- Upper skin of the hinged rear end of a driverless carrier: top, end face and underside. It swings up for service and carries two fans.
- Datum: x from the centre line, y rearwards from the vehicle's middle, z from the floor.
- Deck: top at z 385, ends at y 442. Fixed corner covers start at x ±257, with their end faces at y 630; all should look flush.
- Two friction hinges, 6 N m together: axis y 443, z 390; M4 screws at x ±199 and ±221, y 460. They must hold the whole hood, with fans and a lower apron, at any angle.
- Fans 80 × 80, centred at x ±110, z 305, with M4 screws on a 71.5 square. Their blades start 5.3 behind the face that bolts to the skin. The fans need free air and a finger guard.
- The apron joins from below: its outer face is at y 540, its top edge at z 228. Nothing else may hang below 228, where a scanner looks out.
- A 1.5 mm aluminium rib, welded in flush at each end, ties top, end face and underside together.
- 150 a year; gets bumped and leaned on.

The hinges' 6 N m is the tight point, so the skin has to be light. In 1.5 mm aluminium 5052 it weighs 0.9 kg, and with its centre 151 from the hinge it takes at most 1.3 N m. Steel would take about 3.8.

It is one laser-cut sheet, folded twice, 510 wide. That leaves 2 mm to the corner covers, and the top starts 2 mm behind the deck. The underside runs in to y 528, 12 mm past the apron's face, which gives a seam to weld along.

The fan guards are cut into the end face: eleven slots each, 4 wide at 6.5 pitch, within a 79 circle. They open about 2,720 mm² per fan and save two bought grilles. Their width keeps fingertips off the blades, which run 6.8 mm behind the outer face: ISO 13857 asks for 2 behind slots up to 4 mm wide, but for 10 behind slots over 4 and up to 6. Nine slots 5 wide would miss that by 3.2 mm, and open only about 2,760 mm². Four 4.5 mm holes round each take its screws.

The hinge holes are 5.4 mm, for pressed-in M4 nuts, since 1.5 mm is too thin for a useful thread.

The part in build123d (millimetres):

```python
"""Rear hood, drawn turned half round about z: its end face is at y -630 here, and at y 630 on the vehicle."""

import math
from build123d import *

HALF_L = 630
DECK_Z = 385
UPPER_Z = 228
SEAM_Y, GAP = 443, 1  # seam between the deck and the end covers; half its width
HOOD_X = 255
WAIST_Y = 540
CLEAR = {3: 3.4, 4: 4.5, 5: 5.5, 6: 6.6, 8: 9, 10: 11}  # clearance holes
CLINCH_HOLE = {3: 4.2, 4: 5.4}  # for self-clinching nuts and standoffs
SKIN_T = 1.5
HINGE_X = 210
HINGE_SCREW_X = 11
HINGE_SCREW_Y = 17
FAN_X = 110
FAN_Z = 305
FAN_PITCH = 71.5
GRILLE_D, GRILLE_PITCH, GRILLE_W = 76, 6.5, 4  # wider slots would let a fingertip reach the blades


def grid(width, length):
    return [(x * width / 2, y * length / 2) for x in (-1, 1) for y in (-1, 1)]


def folded(points, thickness, radii=None, plane=Plane.XY):
    """Section of a folded sheet. One face runs through points and the metal lies to its left; radii are the inside ones, one thickness if left out."""
    face = [Vector(*p) for p in points]
    ways = [(b - a).normalized() for a, b in zip(face, face[1:])]
    lefts = [Vector(-w.Y, w.X) for w in ways]
    other = [p + (a + b) * (thickness / (1 + a.dot(b))) for p, a, b in zip(face, lefts[:1] + lefts, lefts + lefts[-1:])]
    with BuildSketch(plane) as section:
        Polygon(*[(p.X, p.Y) for p in face + other[::-1]], align=None)
        for k, radius in enumerate(radii or [thickness] * (len(face) - 2), 1):
            inside, outside = (other[k], face[k]) if ways[k - 1].cross(ways[k]).Z > 0 else (face[k], other[k])
            fillet(section.vertices().sort_by_distance(outside)[0], radius + thickness)
            fillet(section.vertices().sort_by_distance(inside)[0], radius)
    return section.sketch


FRONT_FACE = Plane.XZ.offset(HALF_L)
HOOD_SCREWS = [(x + u, -SEAM_Y - HINGE_SCREW_Y) for x in (-HINGE_X, HINGE_X) for u in (-HINGE_SCREW_X, HINGE_SCREW_X)]


def hood_top():
    """Top, upper face and soffit of a hood, with the holes for its hinges."""
    with BuildPart() as hood:
        extrude(folded([(-SEAM_Y - GAP, DECK_Z), (-HALF_L, DECK_Z), (-HALF_L, UPPER_Z), (12 - WAIST_Y, UPPER_Z)], SKIN_T, plane=Plane.YZ), amount=HOOD_X, both=True)
        with BuildSketch(Plane.XY.offset(DECK_Z)), Locations(*HOOD_SCREWS):
            Circle(CLINCH_HOLE[4] / 2)
        extrude(amount=-SKIN_T, mode=Mode.SUBTRACT)
    return hood.part


with BuildPart() as hood:
    add(hood_top())
    with BuildSketch(FRONT_FACE), Locations((-FAN_X, FAN_Z), (FAN_X, FAN_Z)):  # fan grilles
        for up in (GRILLE_PITCH * k for k in range(-5, 6)):
            with Locations((0, up)):
                SlotOverall(math.sqrt(GRILLE_D**2 - 4 * up**2), GRILLE_W)
        with Locations(*grid(FAN_PITCH, FAN_PITCH)):
            Circle(CLEAR[4] / 2)
    extrude(amount=-SKIN_T, mode=Mode.SUBTRACT)

result = hood.part
```
